Datum: the rear of three posts under a drone, x forward, y left, mm; heights from the posts' lower ends.

- Carries a rope release and a camera.
- Posts: M4 threads at (0, 0) and (62, ±31).
- Release: four M3 standoffs, 40 long, on a 50 mm square round (60, 70). The middle of its 4 mm lead arches up to 1.5 below the posts' ends, within 20 behind that centre.
- Rope: 60 N at (83.5, 52.5), 111 down, swinging up to 45°.
- Camera, about 0.65 kg: four rubber dampers at x -22 and 124, y -38 and -102. Their 8.5 mm necks suit 3 mm sheet, whose underside must lie 26 down.
- The camera's connector cap, 58.4 across, stands at (70, -70), its top 16 down. Its lead leaves upward.
- Salt spray. 20,000 a year.

The dampers sit 23 mm lower than the posts' seat, yet the camera's cap stands in between. So I keep a flat land high over the cap, 13 mm clear, and crank two 18 mm wide rails down at both ends to reach the dampers.

It is one 3 mm sheet, blanked, bent and anodised. 5052-H32 takes the 4.5 mm inside bends. A web 22 mm wide joins the far rail to the land, and the gap ahead of it lets the camera's lead rise.

The release hangs from a lobe 66 mm wide. With the rope at 45°, the side pull of 42 N acts about 110 mm below the sheet. With the upright pull that makes about 5 N m. Where the near standoff holes cross the lobe, it is 71 mm wide and 64.5 mm remains: 97 mm³, so about 52 MPa. The window for the release's lead leaves only 37 mm, or 56 mm³: even if the whole 5 N m crossed it, that would be about 90 MPa, and 5052-H32 yields at 160 MPa or more.

A 32 mm window lets the release's lead arch through the sheet. A second window, 28 mm, lies in the land.

The model, in FreeCAD:

```python
"""Mount bracket. The origin is the drone's own: the brief's datum lies at (56, 0, -27) here."""

import math
import FreeCAD as App
import Part
from FreeCAD import Vector


def pairs(*points):
    """Each point and its twin on the other side of the centre line."""
    return [(x, side * y) for x, y in points for side in (1, -1)]


def corners(dx, dy, x=0):
    return pairs((x + dx, dy), (x - dx, dy))


DOWN = Vector(0, 0, -1)
MOUNT_SCREWS = [(56, 0), *pairs((118, 31))]
MOUNT_Z = -27
PORT_Y = 70
PORT_Z = -68
RELEASE_PORT_X = 116
DAMPER_H = 15
DAMPER_NECK = 8.5
STANDOFFS = corners(25, 25)
DAMPERS, RAIL_Y, MOUNT_X = [(x, y - PORT_Y) for x, y in pairs((180, 32), (34, 32))], (23, 41), (25, 189)
BRACKET_T, KNEES, BEND_R = 3, (167, 134, 66, 46), 4.5  # where the bracket's rails bend


def rounded_corners(points):
    """For each corner of an outline: its radius, and its arc's start, middle and end."""
    spots, runs = [Vector(x, y, 0) for x, y, _ in points], []
    for k, corner in enumerate(spots):
        a, b = (corner - spots[k - 1]).normalize(), (spots[(k + 1) % len(spots)] - corner).normalize()
        turn = math.atan2(a.cross(b).z, a.dot(b))
        inward = Vector(-a.y - b.y, a.x + b.x, 0).normalize()
        r = points[k][2]
        lead, sag = r * abs(math.tan(turn / 2)), math.copysign(r / math.cos(turn / 2) - r, turn)
        runs.append((r, corner - a * lead, corner + inward * sag, corner + b * lead))
    return runs


def outline(points):
    """A face from an anticlockwise list of (x, y, corner radius)."""
    runs, edges = rounded_corners(points), []
    for k, (r, start, middle, end) in enumerate(runs):
        edges.append(Part.LineSegment(runs[k - 1][-1], start).toShape())
        if r:
            edges.append(Part.Arc(start, middle, end).toShape())
    return Part.Face(Part.Wire(edges))


RAIL_Z = PORT_Z + DAMPER_H + BRACKET_T / 2
BRACKET_LINE = [(MOUNT_X[1], RAIL_Z), (KNEES[0], RAIL_Z), (KNEES[1], MOUNT_Z - BRACKET_T / 2), (KNEES[2], MOUNT_Z - BRACKET_T / 2), (KNEES[3], RAIL_Z), (MOUNT_X[0], RAIL_Z)]
BRACKET_HOLES = [*((x, y, 4.5) for x, y in MOUNT_SCREWS), *((RELEASE_PORT_X + x, PORT_Y + y, 3.4) for x, y in STANDOFFS)]
BRACKET_WINDOWS = [(98, -3, 28), (RELEASE_PORT_X - 7, PORT_Y, 32)]  # the second is for the release's lead


def bracket_section():
    """The bent sheet seen from the side, half its thickness above and below the bracket line."""
    half, inner, outer = BRACKET_T / 2, BEND_R, BEND_R + BRACKET_T
    rise = MOUNT_Z - half - RAIL_Z
    front, back = (half * math.tan(math.atan2(rise, run) / 2) for run in (KNEES[0] - KNEES[1], KNEES[2] - KNEES[3]))
    shifts = (0, front, front, -back, -back, 0)
    top = [(x + s, z + half, r) for (x, z), s, r in zip(BRACKET_LINE, shifts, (0, inner, outer, outer, inner, 0))]
    bottom = [(x - s, z - half, r) for (x, z), s, r in zip(BRACKET_LINE, shifts, (0, outer, inner, inner, outer, 0))]
    return top + bottom[::-1]


def bracket_plan(back=MOUNT_X[0], front=MOUNT_X[1]):
    """A flat land on three screws, with a lobe over the release and two rails over the camera."""
    a, b, c, d = (y - PORT_Y for y in (RAIL_Y[1], RAIL_Y[0], -RAIL_Y[0], -RAIL_Y[1]))
    (left, right), (near, far) = ((middle - 33, middle + 33) for middle in (RELEASE_PORT_X, PORT_Y))
    return [(front, a, 8), (126, a, 3), (126, 4, 10), (right, near, 10), (right, far, 8), (left, far, 8), (left - 6, near, 12), (48, 6, 7), (48, -6, 7), (74, -19, 3), (74, a, 3),
            (back, a, 8), (back, b, 8), (74, b, 4), (74, c, 4), (back, c, 8), (back, d, 8), (front, d, 8), (front, c, 8), (96, c, 8), (96, b, 8), (front, b, 8)]


land_y = RAIL_Y[1] - PORT_Y
section = outline(bracket_section())
section.rotate(Vector(0, 0, 0), Vector(1, 0, 0), 90)
section.translate(Vector(0, land_y, 0))
rails = section.extrude(Vector(0, -2 * RAIL_Y[1], 0))
land = Part.makeBox(MOUNT_X[1] - MOUNT_X[0], 2 * PORT_Y - land_y, BRACKET_T, Vector(MOUNT_X[0], land_y, MOUNT_Z - BRACKET_T))

bracket = rails.fuse(land).removeSplitter()
bracket = bracket.common(outline(bracket_plan()).extrude(Vector(0, 0, PORT_Z)))
holes = [Part.makeCylinder(d / 2, -PORT_Z, Vector(x, y, 0), DOWN)
         for x, y, d in BRACKET_HOLES + BRACKET_WINDOWS + [(x, y, DAMPER_NECK) for x, y in DAMPERS]]

result = bracket.cut(holes).removeSplitter()
Part.show(result)
```
